This is the moving half of a hinge for a swinging cover on an outdoor station. All distances are from the pin's axis, with the cover shut.

- Pin: 8 mm, in a fork 33 mm wide inside. It turns in two flanged plastic bushes, 10 mm outside diameter, flanges 1 mm thick.
- Fork: its base plate stands 12.7 mm behind the axis, 28 mm wide, and reaches 21 mm below it. It leans by 0.6° with the station's wall, its foot away from the axis. Level with the axis, two M4 screw heads stand 2.2 mm high on it.
- Cover frame: a 3 mm sheet, 12 mm in front of the axis, that begins level with it and runs upward. M5 screws come through it at heights 22 and 40.
- The cover opens by 90°, outward and down, and must stop there by itself.
- Someone leaning on the open cover puts 21 N m on each hinge. The cover's drive must not feel it.
- 16,000 a year, in rain.

The stop decides the shape. I give the knuckle a heel under the cover frame's edge, 11 to 19 mm out from the pin. When the cover is open, the heel lies flat on the fork's base plate. At a lever of 15 mm, 21 N m becomes 1.4 kN, which goes straight into the plate and not to the drive. The eye has a radius of 9 mm, so it turns clear of the plate at 12.7 and of the screw heads at 10.5.

Eye, heel and back plate all lie in one section, so I extrude the profile in 6063-T6 and saw it to length. At 16,000 a year the die is soon paid for. Only the 10 mm bore and two M5 threads are machined, and the bare alloy stands the rain.

The length is 30 mm. With two bush flanges that leaves 1 mm of play in the fork. The back plate is 9 mm thick, for a full M5 thread; at a screw hole the 21 N m gives about 62 MPa.

The model, in build123d:

```python
"""Hinge knuckle."""

import math
from build123d import *

DRAFT = 0.6  # degrees, the lean of the station's wall and of the fork's base plate on it
LEAN = math.tan(math.radians(DRAFT))
BASE_Z = 55
TUB_X = 246
HINGE_X = 262
HINGE_Z = 131
CARRIER_X = 277
CARRIER_T = 3
BUSH_D = 10
KNUCKLE_W, KNUCKLE_R, KNUCKLE_SCREWS = 30, 9, (22, 40)
BRACKET_T = 2.5
HEEL = (11, 19)  # from the pin: open, the knuckle's heel stands on the bracket's foot
HINGE_BASE = HINGE_X - TUB_X - (HINGE_Z - BASE_Z) * LEAN  # from the wall to the pin
CUT = Mode.SUBTRACT


def tan(degrees):
    return math.tan(math.radians(degrees))


def at(point, up=(0, 0, 1), x=None):
    """A place with its z along up."""
    return Plane(origin=point, x_dir=x, z_dir=up).location


def outline(corners, plane=Plane.XY):
    """A flat face through corners (u, v), or (u, v, radius) where they are rounded."""
    spots, ends = [Vector(*c[:2]) for c in corners], []
    for k, (here, corner) in enumerate(zip(spots, corners)):
        back, on = (spots[k - 1] - here).normalized(), (spots[(k + 1) % len(spots)] - here).normalized()
        radius, half = corner[2] if len(corner) > 2 else 0, math.radians(back.get_angle(on)) / 2
        run, bulge = radius / math.tan(half), radius / math.sin(half) - radius
        ends.append((here + back * run, here + (back + on).normalized() * bulge, here + on * run) if radius else (here,))
    edges = []
    for this, following in zip(ends, ends[1:] + ends[:1]):
        edges += [Edge.make_three_point_arc(*this)] if len(this) > 1 else []
        edges += [Edge.make_line(this[-1], following[0])] if (this[-1] - following[0]).length > 1e-6 else []
    return plane.location * Face(Wire(edges))


def slab(corners, plane, start, end):
    return Solid.extrude(outline(corners, plane.offset(start)), plane.z_dir * (end - start))


def across(corners, y0, y1):
    """A prism along y through corners (x, z)."""
    return slab(corners, Plane.XZ, -y1, -y0)


def post(d, z0, z1, draft=1.0, u=0, v=0):
    """A round boss or hole that has this diameter at z0 and draws in toward z1."""
    plane, long = Plane((u, v, z0), (1, 0, 0), (0, 0, z1 - z0)), abs(z1 - z0)
    return Solid.make_cone(d / 2, d / 2 - long * tan(draft), long, plane) if draft else Solid.make_cylinder(d / 2, long, plane)


def rod(d, z0, z1, u=0, v=0):
    return post(d, z0, z1, 0, u, v)


BACK = CARRIER_X - CARRIER_T
HEEL_FACE = [(x, BRACKET_T - HINGE_BASE - x * LEAN, 0.5) for x in HEEL]
KNUCKLE_SECTION = [(-KNUCKLE_R, -KNUCKLE_R, KNUCKLE_R), (HEEL[0] - 4, -KNUCKLE_R, 2), *HEEL_FACE, (HEEL[1], -1, 1), (BACK - HINGE_X, -1, 0.5)]
KNUCKLE_SECTION += [(BACK - HINGE_X, 46, 1), (3, 46, 2), (3, KNUCKLE_R, 2), (-KNUCKLE_R, KNUCKLE_R, KNUCKLE_R)]
corners = KNUCKLE_SECTION
width = KNUCKLE_W
bore = BUSH_D
back = BACK - HINGE_X
screws = KNUCKLE_SCREWS

with BuildPart() as eye:
    add(across(corners, -width / 2, width / 2))
    add(at((0, 0, 0), (0, 1, 0)) * rod(bore, -width, width), mode=CUT)
    add([at((back, 0, z), (1, 0, 0)) * rod(5, 0, -11) for z in screws], mode=CUT)

result = eye.part
```
